A robot arm stands on a steel pedestal: an upright tube with a flat ring welded on top. When the arm stops hard, the ring tries to tilt on the tube's edge. Brackets under the ring's outer rim hold it, eight round the tube.

- Datum for one bracket: the corner where the tube's outside meets the ring's underside.
- The tube is 935 mm in diameter with a 9.5 mm wall; the ring is 1,005 mm, so it overhangs by 35 mm. Both are mild steel.
- The rim needs a few millimetres left free for the weld.
- Below, the tube is clear for 400 mm.
- Worst load, estimated for a hard stop: 1.3 kN m on one bracket, in its own plane.
- Indoors, painted after welding.
- 96 a year.

With only 35 mm of overhang, the bracket can't gain strength outward, so it gains it downward, though only where it meets the tube. I make it 32 mm wide, which leaves 3 mm at the rim for the weld, and 78 mm tall along the tube.

The plate is 25.4 mm thick. Its cut corner and its bevel, explained below, leave 66 mm of the long edge at full thickness, so the section at the tube is 25.4 × 66² / 6 = 18,440 mm³. The 1.3 kN m of a hard stop gives 70 MPa there, against 225 for mild steel S235 of this thickness, the same steel as tube and ring.

The edge at the ring reaches only 32 mm out, and it sets the thickness. The ring tilts on the tube's edge, so the stress climbs from nothing at the tube to a peak at the rim. In 15.9 mm plate with a square inner corner that peak would be 3 × 1.3 kN m / (15.9 × 32²) = 240 MPa, just over the 235 at which plate that thin yields. So I take 25.4 mm, with the edge at the ring bevelled by 12 mm at 45° on both sides for a weld right through; the 1.4 mm root between the bevels is gouged out before the second side is welded. A square inner corner would also sit on the weld between tube and ring, so it is cut off by 10 mm each way. The peak is then 3 × 1.3 kN m × 32 / (25.4 × (32³ − 10³)) = 155 MPa, against 225.

The outer edge stays upright for 50 mm, then slopes in to a 6 mm toe at the bottom. A pointed toe would burn away under the arc.

It is plasma-cut from flat plate and needs no further work but that bevel. The long edge can stay straight: across 25.4 mm the tube curves away by less than 0.2 mm, which the weld fills.

The part in build123d (millimetres):

```python
"""Top gusset. The origin is the corner between tube and ring; x points outward, and y down along the tube."""

import math
from build123d import *

PL25 = 25.4
PITCH = {3: 0.5, 4: 0.7, 5: 0.8, 6: 1, 8: 1.25, 10: 1.5, 12: 1.75, 14: 2, 16: 2, 20: 2.5, 24: 3}
CENTRE = [(0, 0)]
ON_BASE = (Align.CENTER, Align.CENTER, Align.MIN)
CUT = Mode.SUBTRACT


def on(way, level, points=CENTRE, frame=Location()):
    """Places that look along way ("+X" to "-Z") at that level; a point gives the other two coordinates, in the order x, y, z."""
    k = "XYZ".index(way[1])
    out = [int(way[0] + "1") * (i == k) for i in range(3)]
    return [frame * Location(Plane((*p[:k], level, *p[k:]), (0, 1, 0) if k == 0 else (1, 0, 0), out)) for p in points]


def outline(points):
    """A face in the XY plane through corners (u, v), or (u, v, radius) where they are rounded."""
    edges, turns = [], []
    for before, (u, v, *radius), after in zip([points[-1], *points[:-1]], points, [*points[1:], points[0]]):
        here = Vector(u, v)
        a, b = (Vector(*before[:2]) - here).normalized(), (Vector(*after[:2]) - here).normalized()
        if radius and radius[0]:
            half = math.acos(a.dot(b)) / 2
            back = radius[0] / math.tan(half)
            turns.append((here + a * back, here + (a + b).normalized() * (radius[0] / math.sin(half) - radius[0]), here + b * back))
        else:
            turns.append((here,))
    for turn, following in zip(turns, [*turns[1:], turns[0]]):
        if len(turn) == 3:
            edges.append(Edge.make_three_point_arc(*turn))
        if (following[0] - turn[-1]).length > 1e-6:
            edges.append(Edge.make_line(turn[-1], following[0]))
    return Face(Wire(edges))


def teardrop(a, ra, b, rb):
    """The face that a band round two circles encloses."""
    a, b = Vector(*a), Vector(*b)
    way = (b - a).normalized()
    left, right = (way.rotate(Axis.Z, side * math.degrees(math.acos((ra - rb) / (b - a).length))) for side in (1, -1))
    return Face(Wire([Edge.make_three_point_arc(a + left * ra, a - way * ra, a + right * ra), Edge.make_line(a + right * ra, b + right * rb),
                      Edge.make_three_point_arc(b + right * rb, b + way * rb, b + left * rb), Edge.make_line(b + left * rb, a + left * ra)]))


def across(axis, level):
    """The sketch plane across an axis, with the other two coordinates as u and v."""
    return {"X": Plane.YZ.offset(level), "Y": Plane.XZ.offset(-level), "Z": Plane.XY.offset(level)}[axis]


def slab(axis, start, end, shape, mode=Mode.ADD):
    """Extrudes a face, or the outline through some corners, along an axis."""
    face = shape if isinstance(shape, Face) else outline(shape)
    extrude(across(axis, start) * face, end - start, dir=[float(axis == k) for k in "XYZ"], mode=mode)


def rod(axis, start, end, d, points=CENTRE, mode=Mode.ADD):
    with Locations(*on("+" + axis, min(start, end), points)):
        Cylinder(d / 2, abs(end - start), align=ON_BASE, mode=mode)


def cutter(cut):
    """What a cut takes away at one place."""
    r, depth = cut.d / 2, cut.depth
    if cut.kind == "slot":
        return Solid.extrude(teardrop((0, -cut.lead / 2), r, (0, cut.lead / 2), r), (0, 0, -depth))
    if cut.kind in ("face", "seat", "spot"):
        side = [(r, 0), (r, depth - cut.lead), (r + cut.lead, depth)] if cut.lead else [(r, 0), (r, depth)]
    elif cut.kind == "tap":
        core = r - PITCH[cut.d] / 2
        side = [(core, -depth - 3 * PITCH[cut.d]), (core, -depth), (r, -depth), (r, 0)]
    elif cut.kind == "ream":
        side = [(r - 0.04, -depth - 0.3 * cut.d - 2), (r - 0.04, -depth), (r, -depth), (r, 0)]
    elif cut.lead:
        side = [(r, -depth), (r, r - cut.lead / 2), (cut.lead / 2, 0)]
    else:
        side = [(r, -depth), (r, 0)]
    return Solid.revolve(Plane.XZ * outline([(0, side[0][1]), *side, (0, side[-1][1])]), 360, Axis.Z)


def machine(cuts):
    for cut in cuts:
        tool = cutter(cut)
        add([tool.moved(place) for place in cut.places], mode=CUT)


def make_plate(shape, thick, rounds=(), windows=(), cuts=()):
    """A flat piece from z = 0: its outline, less round holes (diameter, points), windows and what is drilled."""
    with BuildPart() as part:
        slab("Z", 0, thick, shape)
        for d, points in rounds:
            rod("Z", 0, thick, d, points, CUT)
        for window in windows:
            slab("Z", 0, thick, window, CUT)
        machine(cuts)
    return part.part


width = 32
height = 78
toe = 50
thick = PL25
corner = 10  # cut off, to clear the weld between tube and ring
bevel = 12  # at 45 degrees on both sides of the edge at the ring, for a weld right through

with BuildPart() as part:
    add(make_plate([(corner, 0), (width, 0), (width, toe), (6, height), (0, height), (0, corner)], thick))
    slab("X", 0, width, [(0, 0), (bevel, 0), (0, bevel)], CUT)
    slab("X", 0, width, [(0, thick), (0, thick - bevel), (bevel, thick)], CUT)

result = part.part
```
